Half rings, two at each end of a transformer's three coils, spread the clamping force over the windings. One design serves all places. Sizes are in mm from the coil's axis; the centre line is the half's own.

- Windings: radii 106 to 203. Strips every 15°, one on the centre line, keep their oil ducts open; in one duct of four they stand midway. Oil must pass sideways between ring and coil. The paper tube inside the windings, 105.9 in radius, stands 15 out of each end of the coil.
- Back: two blocks, 40 wide and at least from 107 to 187, press with 3.9 kN each at 60° to the centre line.
- Sides: copper bars 60 wide pass between the halves on one; on the other, leads stand 176 from the centre line.
- Yoke: 20 from the coil at the lower end, 30 at the upper. By the middle coil a taped pad, 40 wide, stands 7 proud of it, 160 out on the centre line and 51 to either side.

It works in oil of up to 100 °C and must insulate. 6000 a year.

Each half must press evenly, insulate and still let oil through. Densified wood does the last two, and a router cuts the outline, grooves and recess from 20 mm board, which fills the space to the lower yoke. The blocks press on it with only 3900 / (80 x 40) = 1.2 MPa, or 1.3 where a block is drilled.

At the upper end only the blocks back the half, and at 60° they do not make it press evenly. Their force acts 147 x cos 60° = 73 out along the centre line, but the middle of the half's face lies 120 out. Even a stiff half would press only to about 130 out, and leave the rest, up to 203, loose. A third block on the centre line has no room: the yoke is only 10 from the half there, and the pad 3. So the designer of the upper clamps and blocks is asked to move the two upper blocks and their screws out: each screw to 120 along the centre line and, as now, 127 to the side, which puts their force on the middle of the face. That is 175 from the axis at 47°, and each block must lie on that line from 108 to 200, to back both windings. The half's flat back takes them there, clear of the recess. By the outer coils, the upper clamps' cross studs stand 110 out, in the way of the screws: they are to move to 157, and the clamps to grow by 25 at each end to hold them. The screws then stand over the outer winding, and the wood still bends between the blocks, so pressure film must then show that the half presses on the inner winding and on the centre line too.

The half covers both windings but for the inmost 2, from radius 108 to 203. A bore of 106 would leave the tube only 0.1 of play, too little for a wound part; 108 leaves 2.1. Its straight edge stands 36 from the axis, so two halves leave a gap of 72, with 6 to each side of the bars. The sides are cut off at 172, which clears the leads by 4.

Ten grooves, 16 wide and 8 deep, cross the coil's side at 15°. They lie midway between the strips of three ducts, so those strips bear on full wood.

A recess of 44 x 108, 8 deep, in the back takes the taped pad with 1 of play in depth: were it only 7 deep, a pad slightly too thick would lift the half off its blocks. Only the middle coil needs it, but with it one part fits everywhere. Where grooves cross above it, 4 of wood is left.

The model, in FreeCAD, leaves out the blocks and their screws.

```python
"""Pressure ring. One half. It spreads the blocks' pressure over a coil's end; bars and leads pass between the halves, and oil along the grooves."""

import math

import FreeCAD as App
import Part
from FreeCAD import Vector

PAD_T = 5
YOKE_BAND_X = 160
YOKE_BAND_T = 2
BAND_PLAY = 1  # over the taped pad, which must not lift the half off its blocks
BORE_R = 108  # the windings start at 106, but their paper tube, 105.9 in radius, needs play
HV_R = (147.5, 203)
TAIL_T = 4.5
TAIL_PAPER = 1.5
TAIL_R = HV_R[1] + TAIL_PAPER + TAIL_T / 2
STRIP_STEP = 15
PRESS_T, PRESS_X, PRESS_Y, OIL_GROOVES, OIL_GROOVE_W, OIL_GROOVE_DEPTH = 20, 36, 172, 10, 16, 8
GROOVE_EXIT = (46, 112)  # where the outermost grooves open to the ring's cut edge, which blunts the land beside them
BAND_RECESS = (44, 108, 7)  # length, width and corner radius
SIDES = (-1, 1)


def fanned(shape, count, middle):
    """So many spokes at the pitch of the duct strips, to both sides of a heading."""
    return [shape.rotated(Vector(0, 0, 0), Vector(0, 0, 1), middle + (k - (count - 1) / 2) * STRIP_STEP)
            for k in range(count)]


def band_recess():
    length, width, radius = BAND_RECESS
    box = Part.makeBox(length, width, PAD_T + YOKE_BAND_T + BAND_PLAY, Vector(YOKE_BAND_X - length / 2, -width / 2, 0))
    return box.makeFillet(radius, [e for e in box.Edges if e.BoundBox.ZLength > 1])


outer_x = math.sqrt(HV_R[1] ** 2 - PRESS_Y ** 2)
inner_y = math.sqrt(BORE_R ** 2 - PRESS_X ** 2)
outer = Part.Arc(Vector(outer_x, -PRESS_Y, 0), Vector(HV_R[1], 0, 0), Vector(outer_x, PRESS_Y, 0)).toShape()
upper = Part.makePolygon([Vector(outer_x, PRESS_Y, 0), Vector(PRESS_X, PRESS_Y, 0), Vector(PRESS_X, inner_y, 0)])
inner = Part.Arc(Vector(PRESS_X, inner_y, 0), Vector(BORE_R, 0, 0), Vector(PRESS_X, -inner_y, 0)).toShape()
lower = Part.makePolygon([Vector(PRESS_X, -inner_y, 0), Vector(PRESS_X, -PRESS_Y, 0), Vector(outer_x, -PRESS_Y, 0)])
profile = Part.Wire([outer] + upper.Edges + [inner] + lower.Edges)
part = Part.Face(profile).extrude(Vector(0, 0, PRESS_T))

groove_z = PRESS_T - OIL_GROOVE_DEPTH
groove = Part.makeBox(TAIL_R, OIL_GROOVE_W, OIL_GROOVE_DEPTH, Vector(0, -OIL_GROOVE_W / 2, groove_z))
for spoke in fanned(groove, OIL_GROOVES, 0):
    part = part.cut(spoke)
for s in SIDES:
    corner = Vector(GROOVE_EXIT[0] - PRESS_X, s * GROOVE_EXIT[1] - OIL_GROOVE_W / 2, groove_z)
    part = part.cut(Part.makeBox(PRESS_X, OIL_GROOVE_W, OIL_GROOVE_DEPTH, corner))
part = part.cut(band_recess())  # on the middle limb, a yoke band passes here

result = part.removeSplitter()
Part.show(result)
```
